We need 100 a year of the piece that joins a gear motor's shaft to a small robot wheel. Measure everything from the gearbox's face, z outward.

The shaft is 8 mm, ends at z = 20 and has a flat, 7 mm across, from z = 5. A bearing sits at z = 3.6 to 10.6: bore 12 mm, inner ring 14.9 mm outside, outer ring 15.1 mm inside. The motor's mount ends at z = 12 with a 19 mm opening. The wheel has a hexagon socket, 17.3 mm across flats, from z = 16.5 to its floor at z = 39, and an M4 screw comes through that floor to z = 31.

Peak torque is 3 N·m. The wheel bears 50 N at z = 32.5, three times that in knocks. It must come off without disturbing the shaft. Dry indoor use.

The wheel wants a hexagon, so I start from 17 mm hexagon bar and turn only what has to be round. Stainless 303 cuts freely and needs no plating that would upset the bearing fit.

From z = 3.6 a 12 mm journal fills the bearing. A 14 mm collar follows: it bears on the inner ring and clears the outer one. The hexagon is 19.6 mm over its corners and can't enter the 19 mm opening, so it begins at z = 13, 1 mm outside the mount. It ends at z = 39, where the screw pulls the wheel's floor against it.

Knocks give 150 N × 21.9 mm at the journal's end. On a 12 mm tube with an 8 mm bore that is 24 MPa.

An M4 set screw at z = 17 bears on the shaft's flat. At 3 N·m, over half its 2.5 mm tip, it sees 2.4 kN, so it sits in the thick hexagon. The end thread is 10 mm deep; the wheel's screw uses 8.

CAD program (OpenSCAD, mm):

```openscad
// Hub. Its z counts from its inner end, which lies 3.6 mm outside the gearbox's face.

$fn = 96;
eps = 0.01;

CORE = 3.3;  // M4 tap drill
HUB_AF = 17;
HUB_L = 35.4;
HUB_COLLAR = 14;
HUB_HEX = 9.4;
HUB_SET = 13.4;
HUB_BORE = 18;
HUB_THREAD = 10;
SHAFT_D = 8;
BEARING_BORE = 12;
BEARING_W = 7;

journal = BEARING_BORE / 2;
collar = HUB_COLLAR / 2;
corner = HUB_AF / sqrt(3);

module profile() {
    polygon([
        [SHAFT_D / 2 + 0.4, 0], [journal - 0.4, 0], [journal, 0.4], [journal, BEARING_W],
        [collar, BEARING_W], [collar, HUB_HEX],
        [HUB_AF / 2, HUB_HEX], [corner + 0.2, HUB_HEX + 1.5],
        [corner + 0.2, HUB_L - 1.5], [HUB_AF / 2, HUB_L],
        [2, HUB_L], [2, HUB_L - HUB_THREAD],
        [CORE / 2, HUB_L - HUB_THREAD], [CORE / 2, HUB_BORE + 2],
        [SHAFT_D / 2 - 0.1, HUB_BORE + 0.65], [SHAFT_D / 2 - 0.1, HUB_BORE],
        [SHAFT_D / 2, HUB_BORE], [SHAFT_D / 2, 0.4]
    ]);
}

module hub() {
    difference() {
        intersection() {
            rotate_extrude() profile();
            translate([0, 0, -eps])
                rotate([0, 0, 30])
                    cylinder(r = corner, h = HUB_L + 2 * eps, $fn = 6);
        }
        translate([0, 0, HUB_SET])
            rotate([0, 90, 0])
                cylinder(d = 4, h = HUB_AF);  // M4 set screw, on the shaft's flat
    }
}

hub();
```
